In a quartz clock's train, this piece takes the drive from the rotor to the seconds wheel, turning 45 degrees once a second under less than 0.1 N mm. Heights are from the face of a 1.6 mm bearing plate with a 1.29 mm through hole; a bearing boss on the facing housing wall ends at 5.7 mm and has a blind hole of the same diameter, 2.1 mm deep, with a lead-in cone at its mouth, 2.29 mm wide and 0.5 mm deep. The rotor's pinion, 12 teeth of module 0.3 shifted +0.3, lies 9.0 mm away and spans −2.0 to 5.5 mm; the seconds wheel, 60 teeth of module 0.3 shifted −0.3, lies 10.2 mm away at 2.5 to 3.7 mm, and the ratios are 4:1 and 7.5:1 down. It runs dry indoors for years, and 50,000 are wanted annually.

The ratios fix a 48-tooth wheel and an 8-tooth pinion, both module 0.3. I mould them as one piece in acetal, which runs dry against plastic bearings and needs no joint between wheel and arbor.

The wheel is 1.2 mm thick and sits at 4.2 to 5.4 mm. That is 0.5 mm beyond the seconds wheel, over which it passes, and still on the rotor's pinion. The pinion fills the length from the plate to the wheel, so no thin arbor is needed there. It is shifted +0.3 to thicken its eight small teeth, and the wheel −0.3 to suit the rotor.

Pivots are 1.2 mm across, with 0.09 mm of play, and pointed so that they find their holes when the case closes. There is 0.1 mm of end play on each side: the pinion's end stops against the plate, and at the housing the pivot's tip stops on the floor of its hole, as the 1.8 mm shoulder is narrower than the cone. The gate sits in a 0.3 mm dimple on the web, so its stub cannot rub the housing.

The part in CadQuery (millimetres):

```python
"""Intermediate wheel. The plate's face, from which the brief counts heights, is at z = 2.9."""

from math import acos, copysign, cos, pi, radians, sin, tan
import cadquery as cq

PIN_DRAFT = 0.6
POINT = 0.3
DIMPLE_D = 2.2
DIMPLE_H = 0.3
HUB_GATE = (3.9, 0)
THRUST = 8.6
ROTOR_MESH = (12, 48, 0.3)
SECONDS_MESH = (8, 60, 0.3)
SHIFT = 0.3
BACKLASH = 0.12
WHEEL_T = 1.2
ARBOR_D = 1.8
PIVOT_D = 1.2
PIVOT_L = 2.1
END_PLAY = 0.1
INTERMEDIATE_Z = 7.1
PLATE_Z = 1.3
PLATE_T = 1.6


def turned(*profile):
    """A round solid about z from points (radius, z)."""
    return cq.Workplane("XZ").polyline(profile).close().revolve(360, (0, 0, 0), (0, 1, 0))


def pin(d, root, tip, draft=PIN_DRAFT):
    """A post or core pin along z, d across at its tip and wider at its root."""
    return turned((0, root), (d / 2 + abs(tip - root) * tan(radians(draft)), root), (d / 2, tip), (0, tip))


def pointed(d, root, tip, point=POINT):
    """A pivot or peg along z with a pointed tip."""
    return turned((0, root), (d / 2, root), (d / 2, tip - copysign(point, tip - root)), (d / 2 - point, tip), (0, tip))


def dimple(at, face, d=DIMPLE_D):
    return cq.Workplane("XY", origin=(*at, face)).circle(d / 2).extrude(DIMPLE_H, both=True)


def teeth(mesh, wheel, start, end):
    """The pinion (wheel = 0) or wheel (1) of a mesh: 20 degree involute teeth, shifted in the pinion's favour."""
    n, m = mesh[wheel], mesh[2]
    addendum, dedendum = 1 if n > 8 else 0.85, 1.35
    shift, pitch, pressure = -SHIFT if wheel else SHIFT, n * m / 2, radians(20)
    base, root, tip = pitch * cos(pressure), pitch + (shift - dedendum) * m, pitch + (shift + addendum) * m
    middle = (2 * base + tip) / 3

    def flank(r, side, turn):
        a = acos(min(1, base / r))
        half = (pi / 2 + 2 * shift * tan(pressure) - BACKLASH) / n + tan(pressure) - pressure - tan(a) + a
        return r * cos(turn + side * half), r * sin(turn + side * half)

    # each tooth has radial sides below the base circle, and a root arc leads to the next tooth
    step = 2 * pi / n
    outline = cq.Workplane("XY", origin=(0, 0, start)).moveTo(*flank(root, -1, 0))
    for i in range(n):
        turn = i * step
        gap = turn + step / 2
        outline = (
            outline.lineTo(*flank(base, -1, turn))
            .threePointArc(flank(middle, -1, turn), flank(tip, -1, turn))
            .lineTo(*flank(tip, 1, turn))
            .threePointArc(flank(middle, 1, turn), flank(base, 1, turn))
            .lineTo(*flank(root, 1, turn))
            .threePointArc((root * cos(gap), root * sin(gap)), flank(root, -1, turn + step))
        )
    return outline.close().extrude(end - start)


pinion = SECONDS_MESH
wheel = ROTOR_MESH
wheel_z = INTERMEDIATE_Z
left = PLATE_Z + PLATE_T + END_PLAY
right = THRUST - END_PLAY

result = (
    teeth(wheel, 1, wheel_z, wheel_z + WHEEL_T)
    .cut(dimple(HUB_GATE, wheel_z + WHEEL_T))
    .union(teeth(pinion, 0, left, wheel_z))
    .union(pin(ARBOR_D, wheel_z + WHEEL_T, right))
    .union(pointed(PIVOT_D, left, left - PIVOT_L))
    .union(pointed(PIVOT_D, right, right + PIVOT_L))
)
```
